Stage and frame of a rotary vane vacuum pump. Datum: bore centre; x along the shaft, y rearward, z up; angles from +y to +z, the rotor's way.
- Bore Ø136×156; steel rotor Ø115.9×155.88, axis at y 8, z 6.
- End plates: M8 at 42.5/135/235/305°, Ø6 pins at 0/180°, on R80. The plates are shifted on their bolts to set the rotor's gap to the bore; only then are the pins' holes drilled and reamed, through plate and cylinder together.
- Inlet: face z 99, port Ø46, M6 at x, y ±30; cells close at 150°.
- Exhaust reed: seat y 86, M5 at x 0/±25, z −24; tongues 23 wide, up to z 28.
- Tank: face y 130, opening 96×68 at z −2, M8 studs at x ±54, z −2±51.
- Ballast valve: M14×1.5, upward at (40, 76, 44), feeds the compressing cell.
- Foot: M8 at (0, 8, −112).
- After a stop, tank air must enter before much oil does.
- 1.4 bar absolute against vacuum; 80 °C; cooling air along x.
- 3,000 a year.

The rotor clears the bore by 68 − 10 − 57.95 = 0.05 mm, and has 0.12 mm of end play. From 20 to 80 °C an aluminium cylinder would outgrow the steel rotor by 156 × 12 × 10⁻⁶ × 60 = 0.11 mm and nearly double that play. So it is cast iron, sand cast with cores for bore and valve chest, then machined, ground to length and honed.

The inlet pocket, 7 deep, ends at 150°, where the cell must close. At the outlets the rotor passes only 1.0 mm from the bore. A pocket 4 deep therefore brings gas to them from −6°, where the gap is 3.1 mm. Three Ø18 outlets leave each reed tongue 2.5 mm of seat on either side.

A Ø1.5 bleed beside the reed admits tank air after a stop. Ballast air runs down a Ø5 drilling and enters the bore at z −22, ahead of the outlets. The fins run along x, with the cooling air and with the draw of the mould.

CAD program (build123d, mm):

```python
"""Cylinder."""

from math import cos, radians, sin, tan
from build123d import *

AXIS_Z = 138
DRAFT, CAST_R = 1, 3
SAND_STOCK = 3
SPOT_D = 20
DRILL_POINT = 140
TAP_RUN_OUT = 3
PITCH = {4: 0.7, 5: 0.8, 6: 1, 8: 1.25, 10: 1.5}
CLEAR = {4: 4.5, 5: 5.5, 6: 6.6, 8: 9}
UNION_THREAD = (14, 1.5)
BORE_D, CYL_L = 136, 156  # bore
OFFSET = (-8, -6)  # of the bore from the shaft: 10 in all
BORE_Y, BORE_Z = OFFSET[0], AXIS_Z + OFFSET[1]
CYL_END = CYL_L / 2
BARREL_R = 82
FIN_R, FIN_STEP, FINS = 99, 12.5, 23
FIN_NOSE, FIN_FLANK, FIN_FILLET, FIN_SKIN = 3.3, 4, 2.5, 0.3  # tip radius on the parting, degrees, root radius, step down to the joint's rim
SEAM_W, SEAM_H = 1.6, 0.4  # of the mould's parting, over the crests of the fins
FIN_ANGLES = [180 + FIN_STEP * (k - FINS // 2) for k in range(FINS)]
FIN_END = [(66, FIN_R), (71.5, 94), (74.5, BARREL_R + 1.5), (CYL_END + 1, BARREL_R - 1)]  # length, radius
BOLT_R, BOLT_ANGLES, PIN_ANGLES, BOLT_DEPTH = 80, (42.5, 135, 235, 305), (0, 180), 22
BOLT_BOSS_D = 18
PIN_BOSS_D = 14
PIN_SEAT = 6  # H7, drilled and reamed together with the end plate, once the rotor's gap is set
PIN_REAMED = 16
PAD_H, PAD_SIZE = 99, (80, 90)
NUMBER_PAD_R, NUMBER_PAD_ANGLES, FOOT_BOSS_W, BOSS_L = 101.5, (161, 180), 25, 20
PORT_D, PORT_ANGLES, PORT_DEPTH, PORT_W = 46, (68, 150), 7, 52
CHEST_H, CHEST_SIZE, CHEST_WALL, CHEST_R, SEAT_SIZE, SEAT_R = -2, (96, 68), 6, 8, (91, 63), 8.5
SEAT_V, FLANGE_V, FLANGE_T, FLANGE_SIZE, FLANGE_R = 86, 130, 14, (128, 122), 6
NUT_LEDGE = CHEST_SIZE[1] / 2 + CHEST_WALL
LEDGE_W = 16
FLANGE_BOLTS = [(x, h) for x in (-54, 54) for h in (-51, 51)]
OUTLET_XS, OUTLET_D, OUTLET_H, OUTLET_DEPTH = (-25, 0, 25), 18, 16, 26
OUTLET_LEAD_ANGLES, OUTLET_LEAD_DEPTH = (-6, 14), 4  # the rotor passes close by the outlets: this pocket leads the gas to them from where the cell is wider
BLEED_X, BLEED_STEPS = -41, [(4, 14), (1.5, 22)]  # beside the reed: after a stop the tank's air fills the stage in 4 s, before 70 cm3 of oil can follow
REED_H = -24
REED_THREAD_L = 10
BALLAST_X, BALLAST_V, BALLAST_H, BALLAST_JET_H = 40, 76, 44, -22
AIR_WAY_D, AIR_JET_L, AIR_PLUG_L, BALLAST_CORE_L, SPRING_SEAT = 5, 25, 8, 15, (6.5, 17)
INLET_SCREWS, INLET_THREAD_L = [(x, y) for x in (-30, 30) for y in (-30, 30)], 12
STAND_SUNK = 12
PUMP_FOOT_H = 20
FOOT_THREAD_L = 14
X, Y, Z = Vector(1, 0, 0), Vector(0, 1, 0), Vector(0, 0, 1)
O = Vector(0, 0, 0)
ADD, CUT = Mode.ADD, Mode.SUBTRACT
STANDING = (Align.CENTER, Align.CENTER, Align.MIN)
SIDES = (1, -1)  # drive end, fan end


def polar(r, angle):
    return r * cos(radians(angle)), r * sin(radians(angle))


def around(x, r, angle):
    """A point at a radius and an angle about the x axis."""
    return Vector(x, *polar(r, angle))


def facing(at, way, x=None):
    """The place whose z points along way."""
    return Plane(origin=at, x_dir=x, z_dir=way).location


def boss(places, way, d, length, draft=0, mode=ADD):
    """Round bosses; with draft, d holds at the top."""
    with Locations(*[facing(p, way) for p in places]):
        if draft:
            Cone(d / 2 + length * tan(radians(draft)), d / 2, length, align=STANDING, mode=mode)
        else:
            Cylinder(d / 2, length, align=STANDING, mode=mode)


def stepped_hole(places, way, steps, mode=CUT, point=DRILL_POINT):
    """Blind holes of (diameter, depth) steps, the last ending in the drill's point."""
    tops = [0, *(depth for _, depth in steps)]
    wall = [corner for top, (d, depth) in zip(tops, steps) for corner in ((top, d / 2), (depth, d / 2))]
    with BuildPart(mode=Mode.PRIVATE) as hole:
        turned([(0, 0), *wall, (tops[-1] + wall[-1][1] / tan(radians(point / 2)), 0)])
    add([facing(p, way) * hole.part for p in places], mode=mode)


def core_hole(d, pitch):
    return round(d - pitch + 0.01, 1)


def tap(places, way, d, depth, mode=CUT):
    """Blind coarse threads."""
    stepped_hole(places, way, [(d, depth), (core_hole(d, PITCH[d]), depth + TAP_RUN_OUT * PITCH[d])], mode)


def block(xs, ys, zs, r=0, mode=ADD):
    with BuildPart(mode=Mode.PRIVATE) as lump:
        with Locations((sum(xs) / 2, sum(ys) / 2, sum(zs) / 2)):
            Box(*(abs(b - a) for a, b in (xs, ys, zs)))
        if r:
            fillet(lump.edges(), r)
    add(lump.part, mode=mode)


def pad(plane, at, size, r, amount, draft=0, turn=0, mode=ADD):
    """A rectangle with round corners, or a slot, raised from a plane."""
    with BuildSketch(plane) as outline:
        with Locations(at):
            if 2 * r >= size[1]:
                SlotOverall(*size, rotation=turn)
            elif r:
                RectangleRounded(*size, r, rotation=turn)
            else:
                Rectangle(*size, rotation=turn)
    raise_up(outline.sketch, plane, amount, draft, mode)


def prism(plane, corners, amount, r=0, draft=0, mode=ADD):
    with BuildSketch(plane) as outline:
        Polygon(*corners, align=None)
        if r:
            fillet(outline.vertices(), r)
    raise_up(outline.sketch, plane, amount, draft, mode)


def raise_up(sketch, plane, amount, taper=0, mode=ADD):
    """Extrudes an outline from its plane, and drafts the sides."""
    way = plane.z_dir * (1 if amount > 0 else -1)
    with BuildPart(mode=Mode.PRIVATE) as raised:
        extrude(sketch, abs(amount), dir=way)
        if taper:
            draft(raised.faces().sort_by(Axis(O, way))[1:-1], Plane(plane.origin, z_dir=way), taper)
    add(raised.part, mode=mode)


def blend(outline, r):
    """Rounds every corner of the sketch that is being built."""
    ends = [(edge @ t, edge % t) for edge in outline.edges() for t in (0, 1)]
    corners = [p for p, u in ends for q, v in ends if (p - q).length < 0.001 and u.cross(v).length > 0.05]
    fillet([v for v in outline.vertices() if any((Vector(v) - p).length < 0.001 for p in corners)], r)


def edges_at(piece, axis, at):
    """The edges that lie in the plane across an axis."""
    return ShapeList(e for e in piece.edges() if all(abs((e @ t).dot(axis) - at) < 0.001 for t in (0, 0.3, 0.7)))


def cast_on(piece, feature, r=2, mode=ADD):
    """Adds a feature to the part that is being built, or takes it away, and fillets the edges where the two meet."""
    before = piece.part
    add(feature, mode=mode)
    fillet(new_edges(before, feature, combined=piece.part), r)


def turned(profile, axis=Axis.Z, rounds=(), mode=ADD):
    """Revolves (length, radius) corners about X or Z; rounds are (corner's number, radius)."""
    plane = Plane.XY if axis == Axis.X else Plane.ZX
    with BuildSketch(plane) as section:
        Polygon(*profile, align=None)
        for k, r in rounds:
            fillet(section.vertices().sort_by_distance((*profile[k], 0))[0], r)
    revolve(section.sketch, axis, mode=mode)


def sector_outline(plane, radii, angles, r=0):
    steps = (angles[0], sum(angles) / 2, angles[1])
    with BuildSketch(plane) as outline:
        with BuildLine():
            for radius in radii:
                ThreePointArc(*[polar(radius, a) for a in steps])
            for a in angles:
                Line(*[polar(radius, a) for radius in radii])
        make_face()
        if r:
            fillet(outline.vertices(), r)
    return outline.sketch


def sector(plane, radii, angles, amount, r=0, draft=0, mode=ADD):
    raise_up(sector_outline(plane, radii, angles, r), plane, amount, draft, mode)


CYLINDER_FOOT = Vector(0, -BORE_Y, PUMP_FOOT_H - BORE_Z)
BALLAST_PORT, AIR_JET = Vector(BALLAST_X, BALLAST_V, BALLAST_H), Vector(BALLAST_X, SEAT_V, BALLAST_JET_H)
AIR_WAY_L, BLEED = BALLAST_H - BALLAST_JET_H + 2, Vector(BLEED_X, SEAT_V, OUTLET_H)


def joint_outline(plane, at, grow, fins=()):
    """The barrel with its bosses for bolts and pins, and with fins at these angles."""
    with BuildSketch(mode=Mode.PRIVATE) as fin:
        with BuildLine():
            tip = CenterArc((FIN_R - FIN_NOSE, 0), FIN_NOSE, FIN_FLANK - 90, 180 - 2 * FIN_FLANK)
            Polyline(tip @ 1, *[tip @ t + (tip % t) * (side * (FIN_R - BARREL_R)) for t, side in zip((1, 0), SIDES)], tip @ 0)
        make_face()
    with BuildSketch(plane) as outline:
        with Locations(at):
            Circle(BARREL_R + grow)
            for angles, d in ((BOLT_ANGLES, BOLT_BOSS_D), (PIN_ANGLES, PIN_BOSS_D)):
                with Locations(*[Location(polar(BOLT_R, a), a + 180) for a in angles]):
                    Circle(d / 2 + grow)
        if fins:
            add([Rot(0, 0, a) * fin.sketch for a in fins])
        blend(outline, FIN_FILLET if fins else CAST_R)
    return outline.sketch


def barrel_lug(corners, length, r):
    """Half of a pad on the barrel: its (y, z) corners, drawn from the parting, with rounded edges."""
    with BuildPart() as lug:
        prism(Plane.YZ, corners, length / 2, r + 1.5, DRAFT)
        fillet(edges_at(lug, X, length / 2), r)
    return lug.part


def cylinder_casting():
    """The outside as cast: grey iron, parted across its middle and drawn along the bore."""
    grow, half, top = CYL_END * tan(radians(DRAFT)), PAD_SIZE[1] / 2, PAD_H + SAND_STOCK
    back, face = FLANGE_V - FLANGE_T - SAND_STOCK, FLANGE_V + SAND_STOCK + 1
    rear_fin, front_fin, eaves = FIN_ANGLES[2], FIN_ANGLES[6], PAD_H - 13
    floor, roof = (CHEST_H - side * (NUT_LEDGE + SAND_STOCK) for side in SIDES)
    inlet = [polar(BORE_D / 2, rear_fin), polar(BARREL_R + 6, rear_fin), (half, eaves), (half, top), (-half, top), (-half, eaves), polar(BORE_D / 2, front_fin)]
    number = [polar(r, a) for side, a in zip(SIDES, NUMBER_PAD_ANGLES) for r in (BORE_D / 2, NUMBER_PAD_R)[::side]]
    foot = [(CYLINDER_FOOT.Y + side * FOOT_BOSS_W / 2, z) for side in SIDES for z in (CYLINDER_FOOT.Z - SAND_STOCK, -BORE_D / 2)[::side]]
    # valve chest with the pad of the ballast valve, and tank flange
    chest = [(half, floor), (FLANGE_V, floor), (FLANGE_V, roof), (BALLAST_V + 24, roof), (BALLAST_V + 14, BALLAST_H + SAND_STOCK), (half, BALLAST_H + SAND_STOCK)]
    with BuildPart() as flange:
        pad(Plane.YZ, ((back + face) / 2, CHEST_H), (face - back, FLANGE_SIZE[1] + 2), 0, FLANGE_SIZE[0] / 2, DRAFT)
        fillet(flange.edges().group_by(Axis.X)[-1].filter_by(Axis.Y), FLANGE_R)
    with BuildPart() as casting:
        raise_up(joint_outline(Plane.YZ, (0, 0), grow + FIN_SKIN, FIN_ANGLES), Plane.YZ, CYL_END + 2, DRAFT)
        turned([(0, 0), (0, 2 * FIN_R), *FIN_END, (FIN_END[-1][0], 0)], Axis.X, [(3, 5), (4, CAST_R)], Mode.INTERSECT)
        raise_up(joint_outline(Plane.YZ, (0, 0), grow), Plane.YZ, CYL_END + SAND_STOCK, DRAFT)
        for corners, length, r in ((inlet, PAD_SIZE[0], CAST_R), (number, BOSS_L, 2), (foot, BOSS_L, 2), (chest, CHEST_SIZE[0] + 2 * CHEST_WALL, CAST_R)):
            cast_on(casting, barrel_lug(corners, length, r))
        cast_on(casting, flange.part)
        boss([around(0, FIN_R - FIN_NOSE, a) for a in FIN_ANGLES], X, 2 * (FIN_NOSE + SEAM_H), SEAM_W / 2, 5 * DRAFT)
        mirror(about=Plane.YZ)
    return casting.part


def cylinder_cores(prints=0):
    # The bore with the inlet port and the leads of inlet and outlets, and the valve chest
    with BuildPart() as bore:
        for angles, depth in ((PORT_ANGLES, PORT_DEPTH), (OUTLET_LEAD_ANGLES, OUTLET_LEAD_DEPTH)):
            sector(Plane.YZ, (BORE_D / 2 - 10, BORE_D / 2 + depth), angles, PORT_W / 2, 5, 2 * DRAFT)
        fillet(edges_at(bore, X, PORT_W / 2), CAST_R)
        boss([O], X, BORE_D - 2 * SAND_STOCK, CYL_END + SAND_STOCK + prints)
        mirror(about=Plane.YZ)
        boss([O], Z, PORT_D, PAD_H + SAND_STOCK + prints)
    with BuildPart() as chest:
        mouth = Plane.XZ.offset(-FLANGE_V)
        pad(mouth, (0, CHEST_H), CHEST_SIZE, CHEST_R, FLANGE_V - SEAT_V - SAND_STOCK, 1.5 * DRAFT)
        fillet(chest.edges().group_by(Axis.Y)[0], CAST_R)
        pad(mouth, (0, CHEST_H), CHEST_SIZE, CHEST_R, -SAND_STOCK - 1 - prints)
    return [bore.part, chest.part]


with BuildPart() as cylinder:
    add(cylinder_casting())
    add(cylinder_cores(), mode=CUT)
    with BuildPart(mode=CUT):  # bore and faces
        boss([(-CYL_END, 0, 0)], X, BORE_D, CYL_L)
        block((-50, 50), (-50, 50), (PAD_H, PAD_H + 9))
        boss([CYLINDER_FOOT], -Z, 40, 5)
        boss([(0, FLANGE_V, CHEST_H)], Y, 200, 5)
        for side in SIDES:
            boss([X * side * CYL_END], X * side, 2 * FIN_R, 5)
            block((-CYL_END, CYL_END), (FLANGE_V - FLANGE_T - LEDGE_W, FLANGE_V - FLANGE_T), (CHEST_H + side * NUT_LEDGE, side * FIN_R))
    with BuildPart(mode=CUT):  # holes for the plates, the inlet and the foot
        tap([(x, y, PAD_H) for x, y in INLET_SCREWS], -Z, 6, INLET_THREAD_L, ADD)
        tap([CYLINDER_FOOT], Z, 8, FOOT_THREAD_L, ADD)
        for side in SIDES:
            tap([around(side * CYL_END, BOLT_R, a) for a in BOLT_ANGLES], X * -side, 8, BOLT_DEPTH, ADD)
            stepped_hole([around(side * CYL_END, BOLT_R, a) for a in PIN_ANGLES], X * -side, [(PIN_SEAT, PIN_REAMED)], ADD)
    with BuildPart(mode=CUT):  # reed seat, outlets, air bleed and ballast air way
        pad(Plane.XZ.offset(-SEAT_V), (0, CHEST_H), SEAT_SIZE, SEAT_R, -10)
        boss([(x, SEAT_V, OUTLET_H) for x in OUTLET_XS], -Y, OUTLET_D, OUTLET_DEPTH)
        stepped_hole([BLEED], -Y, BLEED_STEPS, ADD)
        tap([(x, SEAT_V, REED_H) for x in OUTLET_XS], -Y, 5, REED_THREAD_L, ADD)
        boss([(x, FLANGE_V, CHEST_H + h) for x, h in FLANGE_BOLTS], -Y, CLEAR[8], FLANGE_T)
        boss([BALLAST_PORT], Z, SPOT_D, 50)
        for d, depth in ((UNION_THREAD[0], STAND_SUNK), (core_hole(*UNION_THREAD), BALLAST_CORE_L), SPRING_SEAT):
            boss([BALLAST_PORT], -Z, d, depth)
        stepped_hole([BALLAST_PORT], -Z, [(AIR_WAY_D, AIR_WAY_L)], ADD)
        stepped_hole([AIR_JET], -Y, [(5, AIR_PLUG_L), (core_hole(5, PITCH[5]), AIR_JET_L)], ADD)

result = cylinder.part
```
